Over the left rear wheel of a low tractor, a cover closes the tail's top and back and holds that corner of a lift-off body to the frame. Datums are the centre line, the floor and the wheel's axis, which is 90 mm high. The tyre is 180 mm in diameter. The body's flank has its inner face 228 mm out; the frame's tail reaches 98 mm out, the seat on top of it 106 mm, and 125 mm at its threads. A back wall stands on the cover 112 to 114 mm ahead of the axis, its foot 250 mm high. The frame offers a flat seat 248 mm high, with M6 threads 113 mm out, 7 mm ahead of the axis and 28 mm behind it; body and frame may differ by 3 mm lengthwise. A hitch bar sweeps over the tail as low as about 254 mm, but comes no further forward than 90 mm behind the axis, and the tail must end within 130 mm behind the axis. 150 yearly, indoors.

Top and back are one strip of 2 mm DC01 with a single bend, laser-cut, folded and TIG-welded to flank and back wall. One bend leaves no seam on the corner that people knock against.

The top lies directly on the frame's seat, from 248 to 250 mm. The screws therefore clamp sheet on plate without spacers, and the hitch bar keeps about 4 mm. It runs forward under the back wall's foot, which gives that weld its edge. The back drops 128 mm behind the axis to 30 mm above the floor, 36 mm clear of the tyre.

It is 128 mm wide, from the flank's inner face to 100 mm from the centre line, so the back passes the frame's tail with 2 mm to spare when the body is lowered.

The two holes are slots, 12.5 × 8.5 mm, lengthwise. On M6 screws they allow just over 3 mm each way, which takes up the stray of two weldments. The screws need washers 17 mm across and 3 mm thick: their own heads, 10.5 mm across, would find only 1 mm of sheet on each side of a slot. Washer and head together stand 6.3 mm above the cover, more than the hitch bar's 4 mm, but the rear washer ends 37 mm behind the axis, and the bar stays at least 90 mm behind it.

The model, in build123d:

```python
"""Left fender. X runs rearward from the vehicle's front, with the wheel's axis at 822; Y is 0 on the centre line and negative to the left; Z is 0 on the floor."""

from build123d import *

LENGTH = 950
HALF = 230  # half the width
SKIN = 2  # sheet thickness, and the inside radius of its bends
INSIDE = HALF - SKIN
SKIRT_Z = 30
BACK_X = 710
FENDER_Z = 250
FENDER_Y = 100
FENDER_SCREWS = [(x, 113) for x in (815, 850)]
SHELL_HOLE = 8.5
SHELL_SLOT = 4
LEFT = (0, -1, 0)


def along(y):
    """A plane along the vehicle: its X is the vehicle's X, its Y is up, and it faces left."""
    return Plane.XZ.offset(-y)


def strip(points, t, *radii):
    """Section of a bent sheet: the points follow one face, the metal lies to their left, the radii are inside ones."""
    face = [Vector(p) for p in points]
    left = [(b - a).normalized().rotate(Axis.Z, 90) for a, b in zip(face, face[1:])]
    back = [p + (a + b) * (t / (1 + a.dot(b))) for p, a, b in zip(face, left[:1] + left, left + left[-1:])]
    with BuildSketch() as section:
        Polygon(*face, *back[::-1], align=None)
        for k in range(1, len(face) - 1):
            r = radii[min(k, len(radii)) - 1]
            inner, outer = (back[k], face[k]) if left[k - 1].cross(left[k]).Z > 0 else (face[k], back[k])
            fillet(section.vertices().sort_by_distance(outer)[0], r + t)
            fillet(section.vertices().sort_by_distance(inner)[0], r)
    return section.sketch


def make_right_fender():
    with BuildPart() as fender:
        extrude(along(INSIDE) * strip([(LENGTH, SKIRT_Z), (LENGTH, FENDER_Z), (BACK_X - SKIN, FENDER_Z)], SKIN, SKIN), INSIDE - FENDER_Y, dir=LEFT)
        with BuildSketch(Plane.XY.offset(FENDER_Z)), Locations(FENDER_SCREWS):
            SlotCenterToCenter(SHELL_SLOT, SHELL_HOLE)
        extrude(amount=-SKIN, mode=Mode.SUBTRACT)
    return fender.part


with BuildPart() as fender:
    add(mirror(make_right_fender(), Plane.XZ, mode=Mode.PRIVATE))

result = fender.part
```
